Below a flail rotor's right bearing, the 4 mm side plate of the mowing head has a 34 mm wide assembly slot, and a loose 4 mm filler piece closes it; this part holds that filler flush in the slot, from outside, and must come off with it for rotor changes. Measured down from the rotor's axis, the bearing flange ends at 66 mm and a height-adjustable skid begins at 112 mm in its highest setting, while a swinging belt arm leaves 8 mm of space outside the plate. The plate offers two M5 threads, 30 mm either side of the slot's centre and 88 mm down; stones strike the filler from inside, and 300 are needed a year.

The holder goes on from outside, so it bridges the slot there and bears on the plate at both sides, which keeps the filler from going in toward the rotor. Stones push the filler outward, and the holder with it, away from the plate: the two M5 screws carry that load, not the plate's face. A flat strap of 3 mm S235, 84 mm wide, laps the plate by 25 mm each way.

Its height is set by what lies above and below. It runs from 69 to 108 mm under the axis, 3 mm clear of the bearing flange and 4 mm clear of the skid at its highest.

With button-head M5 screws the stack stands 5.8 mm off the plate, inside the 8 mm that the belt arm leaves. The screw holes are 5.5 mm. Between them a 12 mm hole takes a plug weld to the filler, so the two come away as one piece and the filler stays flush inside. The strap is laser cut, and powder coated after welding.

The model, in OpenSCAD:

```openscad
// Filler strap.

$fn = 96;

eps = 0.01;

clear_5 = 5.5;  // clearance hole, ISO 273
plug_strap = [42, -108, -69, 3];
plug_screws = [[-30, -88], [30, -88]];

w = plug_strap[0];
low = plug_strap[1];
high = plug_strap[2];
t = plug_strap[3];
corner_r = 5;
centre_d = 12;

module box(u0, u1, v0, v1, r) {
    translate([u0 + r, v0 + r])
        offset(r)
            square([u1 - u0 - 2 * r, v1 - v0 - 2 * r]);
}

module hole(d, spot) {
    translate([spot[0], spot[1], -eps])
        cylinder(d = d, h = t + 2 * eps);
}

// A flat piece, standing in the YZ plane.
rotate([90, 0, 90])
    difference() {
        linear_extrude(t)
            box(-w, w, low, high, corner_r);
        for (spot = plug_screws)
            hole(clear_5, spot);
        hole(centre_d, [0, plug_screws[0][1]]);
    }
```
